Customers bolt their fixtures to this plate on the nose of a rotary table. It turns in coolant and chips, at up to 50 rpm.

Requirements, measured forward from the nose's front face:
- The nose is 100 h7 with a 55 H7 bore, and 6 mm of its length stand clear of a fixed ring behind the plate. It has four M8 threads, 16 mm deep, on a 78 mm circle.
- Fixtures need a 160 mm face with a 50 H7 bore.
- Four T-slots 12 to DIN 650, at 90° and midway between the M8 threads, take T-nuts with M10 threads on a 116 mm circle. The nuts slide in from the rim.
- Nothing may stand out of the face.
- The plate passes 150 N m from fixture to spindle, with 7.84 kN of thrust toward the nose and a tilting moment of 350 N m.

Make 400 a year.

Fixtures are clamped and moved on this face for years, so I use C45, turned, slotted by milling and ground. The plate is 160 mm across and 30 mm thick.

A recess of 100 mm, 5 mm deep, centres it on the nose and leaves 1 mm to the fixed ring behind. The 50 mm bore is cut in line with the recess.

The T-slots are 20 mm deep, with a head 19 mm wide and 8 mm high, so lips 12 mm thick hold the nuts. They are open at the rim and stop 3.5 mm short of the bore. Near the centre only 5 mm of floor remains under them, but there the nose supports it.

Four M8 screws sit between the slots, with their heads 4 mm below the face. At 16 kN each and a friction of 0.1 they hold 4 × 16,000 × 0.1 × 0.039 = 250 N m.

CAD program (build123d, mm):

```python
"""Faceplate. z = 0 is its back, 5 mm behind the nose's front face, and z points forward."""

from collections import namedtuple
from math import cos, radians, sin
from build123d import *

CLEAR = {4: 4.5, 5: 5.5, 6: 6.6, 8: 9, 10: 11}  # ISO 273 clearance holes
COUNTERBORE = {5: 9.5, 8: 14, 10: 17.5}
EDGE = 0.5
LeadIn = namedtuple("LeadIn", "d long")  # a step of a turned piece that tapers off to d, for a seal to pass
Ring = namedtuple("Ring", "bore od width")
Screws = namedtuple("Screws", "size length spots")


def circle(d, count, start=0):
    """Evenly spaced places on a bolt circle."""
    return [polar(d / 2, start + 360 * k / count) for k in range(count)]


def polar(r, angle):
    return r * cos(radians(angle)), r * sin(radians(angle))


def length(steps):
    return sum(long for _, long in steps)


FRONT_SEAL = Ring(100, 120, 12)
FACE_D, FACE_T, FACE_BORE, FACE_RECESS = 160, 30, 50, 5
FACE_OUT, FACE_IN = [(FACE_D, FACE_T)], [(FRONT_SEAL.bore, FACE_RECESS), (FACE_BORE, FACE_T - FACE_RECESS)]
SLOTS, SLOT_W, SLOT_HEAD_W, SLOT_HEAD_H, SLOT_DEEP, SLOT_START = 4, 12, 19, 8, 20, 38
FACE_SCREWS, FACE_SINK = Screws(8, 25, circle(78, SLOTS, 45)), 12


def spread(place, screws):
    return [place * Pos(*spot) for spot in screws.spots]


def counterbored(screws, z, sink):
    with Locations(*spread(Pos(0, 0, z), screws)):
        CounterBoreHole(CLEAR[screws.size] / 2, COUNTERBORE[screws.size] / 2, sink)


def contour(steps, side=1, z=0):
    """The (radius, z) line of a stepped outside (side 1) or bore (side -1), with its edges broken."""
    points = []
    for before, step, after in zip([None, *steps], steps, [*steps[1:], None]):
        r, long = step[0] / 2, step[1]
        first, last = (r and long > 2 * EDGE and (not other or type(other) is tuple and side * (r - other[0] / 2) > EDGE) for other in (before, after))
        if type(step) is LeadIn:
            points += [(r, z if first else z + long)]
        else:
            points += [(r - side * EDGE, z), (r, z + EDGE)] if first else [(r, z)]
            points += [(r, z + long - EDGE), (r - side * EDGE, z + long)] if last else [(r, z + long)]
        z += long
    return points


def half_section(outside, inside=None, grooves=(), z=0):
    """The sketch that a turned piece is revolved from."""
    with BuildSketch(Plane.XZ) as section:
        Polygon(*contour(outside, 1, z), *contour(inside or [(0, length(outside))], -1, z)[::-1], align=None)
        for groove in grooves:
            with Locations(((groove.mouth + groove.root) / 4, groove.z + groove.width / 2)):
                Rectangle(abs(groove.mouth - groove.root) / 2, groove.width, mode=Mode.SUBTRACT)
    return section.sketch


with BuildPart() as plate:
    revolve(half_section(FACE_OUT, FACE_IN), Axis.Z)
    for width, height in (SLOT_W, SLOT_DEEP), (SLOT_HEAD_W, SLOT_HEAD_H):
        with BuildSketch(Plane.XY.offset(FACE_T - SLOT_DEEP)):
            with PolarLocations(FACE_D / 2, SLOTS):
                SlotCenterToCenter(FACE_D - 2 * SLOT_START, width)
        extrude(amount=height, mode=Mode.SUBTRACT)
    counterbored(FACE_SCREWS, FACE_T, FACE_SINK)

result = plate.part
```
